We need a bearing point for one of the three sprung pins that carry the levelling plate in a mask aligner. The plate is 6061 aluminium, 12 mm thick. The pin stands upright, 7 mm in from the plate's edge, and ends in a ball of 7.96 mm whose tip must touch 5 mm above the plate's underside.

The other two pins sit in a cone and a vee, which already fix the plate sideways. This third point must therefore carry height only and let the ball slide in any direction while the plate tilts by up to 0.3°. It bears 95 N at most, the load at which the pin slips in its brake. The contact must not dent, since the wafer is set parallel to the mask through it. Quantity: 40 a year. Cleanroom, no oil.

A flat face is the whole function: it takes height and leaves the ball free sideways, so cone, vee and flat together hold the plate without strain.

The ball touches at a point. By Hertz, 95 N on a steel flat gives (6 x 95 x 110,000² / (π³ x 3.98²))^⅓, about 2400 N/mm². Bare 6061 would dent, so the plate gets an insert of 420 stainless, hardened to 50 HRC and ground on the face that the ball meets.

It is a disc 10 mm across and 2 mm thick, turned from bar and bonded into a pocket from below. The ball's widest part lies 1 mm inside that pocket, so the pocket must be wider than 7.96 mm; at 10.1 mm it clears the ball by about 1 mm all round. It can't grow much either, as only 1.95 mm of plate is left toward the edge. Above the disc 5 mm of plate remains. The rims are broken by 0.1 mm.

The part in FreeCAD (millimetres):

```python
"""Pin pad. z = 0 is the ground face that the ball meets, 5 mm above the plate's underside; the disc reaches up from there."""

import FreeCAD as App
import Part
from FreeCAD import Vector

PIN_PAD_D = 10
PIN_PAD_T = 2


def stepped(start, *steps, edge=0.3):
    """A shaft along z from start: each step is (diameter, the z at which it ends); both ends are chamfered."""
    profile, z = [], start
    for d, end in steps:
        profile += [(d / 2, z), (d / 2, end)]
        z = end
    first, last = profile[0][0], profile[-1][0]
    points = [(0, start), (first - edge, start), (first, start + edge), *profile[1:-1], (last, z - edge), (last - edge, z), (0, z), (0, start)]
    section = Part.Face(Part.makePolygon([Vector(r, 0, h) for r, h in points]))
    return section.revolve(Vector(0, 0, 0), Vector(0, 0, 1), 360)


disc = stepped(0, (PIN_PAD_D, PIN_PAD_T), edge=0.1)

result = disc
Part.show(result)
```
